Inside a control cabinet, 1,000 x 600 mm, with 32 mm lips that leave a door opening of 936 x 536 mm in the middle, this panel carries fifteen devices of 14 kg together, in two rows whose middles lie 155 and 415 mm above the cabinet's lower left corner, seen from behind the panel, each held by one M4 screw above and one below. From that same corner, it hangs on M6 studs at 70 and 890 mm across and 55 and 547 mm up, with only 10 mm of space behind it; the cabinet's own bolts, with 23 mm washers, are fitted later at (70, 255), (560, 255), (948, 85) and (948, 515), and cables enter through 24 mm holes at (947, 335), (979, 335) and (962, 270). It is also the earth connection for the devices on it, and 50 cabinets are built a year.

With 10 mm behind the panel, nobody can hold nuts there, so every device screws into the sheet itself. Mild steel 4 mm thick gives an M4 thread nearly six turns. There are 31 such threads: two for each device and one for the earth lug.

The panel is 930 x 530 mm, so it passes through the door opening with 3 mm to spare on each side. That leaves 35 mm to the cabinet's outline all round for fingers and wires. Four 7 mm holes fit over the studs. Four 26 mm holes let the cabinet's bolts and their 23 mm washers pass, so the panel can go in with its devices on before the cabinet is hung. A notch 40 mm deep and 110 mm high in the edge next to the cables clears their three holes.

The sheet is laser cut, tapped and zinc plated. Paint would insulate the devices from earth; zinc conducts.

The part in CadQuery (millimetres):

```python
"""Mounting panel, seen from behind: X runs to the right and Y up. The cabinet's lower left corner is at (-300, 115), and the devices stand on the face at z = 0."""

import cadquery as cq

SIDES = (-1, 1)
LONG_SILL_Z = 370
CABINET_X = (-300, 700)
CABINET_Z = (115, 715)
CABINET_BOLTS = [(-230, LONG_SILL_Z), (260, LONG_SILL_Z), (648, 200), (648, 630)]
PANEL = 4
PANEL_MARGIN = 35
PANEL_STUDS, BOLT_WAY = [(x, z) for x in (-230, 590) for z in (170, 662)], 26  # the cabinet's bolts pass through the panel
PANEL_EARTH = (450, 180)
CONTROLS = {  # width, height, depth, places (x, z)
    "Arm servo drive": (70, 170, 170, [(390, 530), (480, 530), (570, 530)]),
    "Rotation servo drive": (45, 170, 150, [(310, 530)]),
    "Conveyor inverter": (68, 128, 120, [(210, 530)]),
    "Motion controller": (130, 100, 90, [(70, 530)]),
    "Safety relay": (45, 100, 115, [(-50, 530)]),
    "Power supply": (60, 125, 115, [(-140, 530)]),
    "Breaker": (54, 90, 75, [(-170, 270)]),
    "Mains filter": (60, 160, 90, [(-80, 270)]),
    "Contactor": (45, 80, 90, [(10, 270), (80, 270)]),
    "Branch breaker": (54, 90, 75, [(150, 270), (215, 270)]),
    "Terminal strip": (340, 50, 50, [(435, 270)]),
}
CONTROL_TAB = 12
BOX_X = 662
BOX_Z = 385
CABINET_WAYS = {"power": (647, 450), "signal": (679, 450), "conveyor": (BOX_X, BOX_Z)}  # x, z

CONTROL_SCREWS = [(x, z + side * (high / 2 + CONTROL_TAB)) for _, high, _, places in CONTROLS.values() for x, z in places for side in SIDES]


def cabinet_face(across, up):
    """The margins are measured in from the cabinet's outline."""
    return (
        cq.Workplane("XY")
        .pushPoints([(sum(CABINET_X) / 2, sum(CABINET_Z) / 2)])
        .rect(CABINET_X[1] - CABINET_X[0] - 2 * across, CABINET_Z[1] - CABINET_Z[0] - 2 * up)
        .extrude(PANEL)
        .edges("|Z")
        .fillet(4)
    )


def make_mounting_panel():
    # the cables come in through this notch
    notch = (
        cq.Workplane("XY")
        .pushPoints([(CABINET_X[1], (CABINET_WAYS["power"][1] + BOX_Z) / 2)])
        .rect(150, 110)
        .extrude(PANEL)
        .edges("|Z")
        .fillet(10)
    )
    return (
        cabinet_face(PANEL_MARGIN, PANEL_MARGIN)
        .cut(notch)
        .pushPoints(CABINET_BOLTS)
        .circle(BOLT_WAY / 2)
        .cutBlind(PANEL)
        .pushPoints(PANEL_STUDS)
        .circle(7 / 2)
        .cutBlind(PANEL)
        .pushPoints([*CONTROL_SCREWS, PANEL_EARTH])  # M4 threads
        .circle(4 / 2)
        .cutBlind(PANEL)
    )


result = make_mounting_panel()
```
